Needed: 200 a year, four to a stand. Each stiffens the corner where a square steel post stands on its foot flange.

- Post: 40 mm square, 3 mm wall, upright in the middle of the flange. One stiffener goes on the middle of each face.
- Flange: 8 mm thick. It reaches 35 mm past the post on two sides and 65 mm on the other two; one shape must serve all four.
- A weld with 3 mm legs already runs round the post's foot.
- Load: 360 N m of bending at the foot, from any side.
- The stand is seen from close by, so the corner should look light.

Four flat pieces of one shape suit laser cutting from 6 mm S235, welded to post and flange.

The shorter overhang sets the foot: 33 mm of the 35 mm. The inner corner is cut off by 5 × 5 mm, so the piece sits home over the weld at the post's root. If the two gussets in the plane of bending took the whole 360 N m, their feet, 78 mm apart at mid-length, would carry 4.6 kN each. On 28 × 6 mm that is 27 MPa.

Up the post it reaches 85 mm. The free edge is hollow, with a 50 mm radius, and narrows to 3 mm at the top. The stiffness thus fades out along the thin tube wall instead of ending at a hard step, and the corner looks light. At the outer end 6 mm of height remains, so the weld has a full edge to end on.

The part in build123d (millimetres):

```python
"""Gusset."""

import math
from functools import cache
from build123d import *

Z = Vector(0, 0, 1)
GUSSET = (33, 85, 6)


def belt(*circles):
    """The sketch inside a taut band that runs anticlockwise round circles (u, v, r); r = 0 is a corner, r < 0 a hollow."""
    after = [*circles[1:], circles[0]]
    leave = [math.atan2(b[1] - a[1], b[0] - a[0]) - math.acos((a[2] - b[2]) / math.dist(a[:2], b[:2])) for a, b in zip(circles, after)]
    on = lambda c, angle: (c[0] + c[2] * math.cos(angle), c[1] + c[2] * math.sin(angle))
    edges = []
    for k, (a, b) in enumerate(zip(circles, after)):
        sweep = (leave[k] - leave[k - 1]) % math.tau - math.tau * (a[2] < 0)
        if a[2]:
            edges.append(Edge.make_three_point_arc(on(a, leave[k - 1]), on(a, leave[k - 1] + sweep / 2), on(a, leave[k])))
        edges.append(Edge.make_line(on(a, leave[k]), on(b, leave[k])))
    return Face(Wire(edges))


def outline(points):
    """A polygon (u, v) whose corners (u, v, r) are rounded."""
    if sum(a[0] * b[1] - a[1] * b[0] for a, b in zip(points, [*points[1:], points[0]])) < 0:
        points = points[::-1]
    circles = []
    for before, p, after in zip([points[-1], *points], points, [*points[1:], points[0]]):
        corner, r = Vector(p[:2]), p[2] if len(p) > 2 else 0
        a, b = (Vector(before[:2]) - corner).normalized(), (Vector(after[:2]) - corner).normalized()
        centre = corner + (a + b) * (r / a.cross(b).length) if r else corner
        circles.append((centre.X, centre.Y, math.copysign(r, b.cross(a).Z) if r else 0))
    return belt(*circles)


def prism(axis, start, end, sketch):
    """A sketch drawn out along X, Y or Z; u and v are the other two coordinates, in x, y, z order."""
    plane = Plane.YZ if axis.X else Plane.XZ if axis.Y else Plane.XY
    return Solid.extrude(sketch.moved(Pos(axis * start) * plane.location), axis * (end - start))


def slab(axis, start, end, *sketches, mode=Mode.ADD, at=Location()):
    add([prism(axis, start, end, s).moved(at) for s in sketches], mode=mode)


@cache
def make_gusset():
    w, h, t = GUSSET
    with BuildPart() as part:
        slab(Z, -t / 2, t / 2, outline([(0, 5), (5, 0), (w, 0), (w, 6), (7, 34, 50), (3, h), (0, h)]))
    return part.part


result = make_gusset()
```
